This cover closes the bottom of a patient lift's arm round its pivot. Datum: the pivot axis, z up along the arm, x square to it toward the user.

The arm's shroud ends at z 23 in the middle and at z 21 at its sides. Outside, it spans x -135 to 45 and 100 mm to each side, with a 3 mm wall. The cover is held from below by M4 screws into a shelf with its underside at z 32, at x -92, 50 mm either side of the middle.

A 32 mm pivot sleeve crosses at the datum. On the middle plane a 10 mm thick lug hangs down, and a fixed 10 mm tooth on the base comes up to z -53 as the arm swings 30 degrees. A 7 mm lead comes out toward the user, 24 mm to one side, at z -38. The arm's two spines, 38 to 68 mm either side of the middle and at x -25 to 25, end at z -26. The tooth stands on a fixed bar that runs right across under the cover: its nearest edge is at z -71 with the arm lowered, and at z -61 with it raised.

Service staff must take it off with the arm in place. It is splashed and wiped. We need 1,000 a year.

It has to come off past a pivot that stays put, and that decides the shape. Behind the pivot I cut the wall down to 17 mm below the axis, 1 mm clear of the sleeve. With the arm lowered, the cap then drops a little and slides out forward. With the arm raised it can't quite: the rim needs a drop of 12 mm, and the front edge of the base leaves 11 mm.

A bowl with wells and slots, 1,000 times a year, suits an injection mould, in 3 mm ABS. It is 170 x 190 mm at its rim and 68 mm deep, and the sides draw in by 3 degrees so that it leaves the tool. Forward of the pivot the rim goes 10 to 12 mm up inside the shroud, so splashes run off outside it there.

The middle slot is 14 mm wide, 2 mm clear of the lug at each side, and open at the back so that the cap can slide off past it. It begins at x -92, 4 mm ahead of the lug. The tooth stays below the floor. A second slot of 11 mm passes the lead. Two 11 mm wells bring the screw heads up to a 3 mm floor against the shelf, so short M4 screws do.

Fingers set the height of the floor. As the arm rises, the gap between the cap's underside and the bar closes from 36 mm to 26 mm, and fingers need 25 mm. A floor 22 mm lower would leave 4 mm, and crush one. At z -35 the floor lies 6 mm below the spines inside, and a bottom edge of only 12 mm radius keeps clear of their ends.

The lead has to run above that floor. I've asked its designer to lift it 12 mm, to z -26, which leaves 2.5 mm under it.

One nip remains, and it isn't the cap's: the lug hangs below the floor, and closes on the tooth to about 2 mm at the ends of the swing. A skirt on the cap would only close on the bar instead, so I've asked the lug's designer to guard it.

CAD program (CadQuery, mm):

```python
"""Foot cap. It is low behind the pivot, so that it drops and slides out forward."""

import math
import cadquery as cq

lug_t = 10
clearance = {3: 3.4, 4: 4.5, 5: 5.5, 6: 6.6, 8: 9, 10: 11}
lift_pivot = dict(sleeve=32)
tray_z = 32
lead_y = 24
cap_screws = [(-92, y) for y in (-50, 50)]
skin_y = 100
wall = 3
draft_angle = 1  # of the wells and slots
skin_front = -135
skin_back = 45
cap_top, cap_bottom, cap_gap, cap_r, cap_edge, cap_draft, cap_well = 33, -35, 5, 34, 12, 3, 11  # a finger's room above the base's bar

slope = math.tan(math.radians(draft_angle))
DOWN = cq.Vector(0, 0, -1)


def drafted_block(centre, length, width, radius, depth, taper):
    """A block with rounded corners, drawn at centre and extruded downward."""
    plan = cq.Sketch().rect(length, width).vertices().fillet(radius)
    return cq.Workplane(cq.Plane(centre, (1, 0, 0), (0, 0, -1))).placeSketch(plan).extrude(depth, taper=taper)


def cover_boss(point, top, height, d):
    """A boss that hangs from z = top and widens downward."""
    return cq.Workplane(obj=cq.Solid.makeCone(d / 2, d / 2 + slope * height, height, cq.Vector(*point, top), DOWN))


def screw_well(point, top, bottom, floor=wall, d=cap_well, size=4):
    well = cover_boss(point, top - floor, top - floor - bottom + 1, d)
    hole = cq.Solid.makeCylinder(clearance[size] / 2, floor + 1, cq.Vector(*point, top), DOWN)
    return well.union(cq.Workplane(obj=hole))


def cap_form(inset, past=0):
    front, back, half = skin_front + cap_gap, skin_back - cap_gap, skin_y - cap_gap
    edge = inset - past * math.tan(math.radians(cap_draft))
    return (
        drafted_block(
            ((front + back) / 2, 0, cap_top + past),
            back - front - 2 * edge,
            2 * (half - edge),
            cap_r - edge,
            cap_top + past - cap_bottom - inset,
            cap_draft,
        )
        .faces("<Z")
        .edges()
        .fillet(cap_edge - inset)
    )


def cap_outside():
    """Screw wells, and the open slots for the lug and for the lead."""
    wells = [screw_well(p, tray_z, cap_bottom) for p in cap_screws]
    slots = [
        drafted_block((start + 70, y, top), 140, width, 4, top - cap_bottom + 1, -draft_angle)
        for start, y, width, top in ((-92, 0, lug_t + 4, -14), (6, lead_y, 11, -14))
    ]
    return [*wells, *slots]


r = lift_pivot["sleeve"] / 2 + 1
cap = cap_form(0).cut(cap_form(wall, 1))
for p in cap_screws:
    cap = cap.union(cover_boss(p, tray_z, tray_z - cap_bottom - 1, cap_well + 5).intersect(cap_form(1)))

pivot_room = (
    cq.Workplane("XZ")
    .polyline([(-r - 1, cap_top + 1), (-r, -r), (skin_back, -r), (skin_back, cap_top + 1)])
    .close()
    .extrude(skin_y, both=True)
    .edges(cq.selectors.NearestToPointSelector((-r, 0, -r)))
    .fillet(r)
)
cap = cap.cut(pivot_room)

for tool in cap_outside():
    cap = cap.cut(tool)

result = cap
```
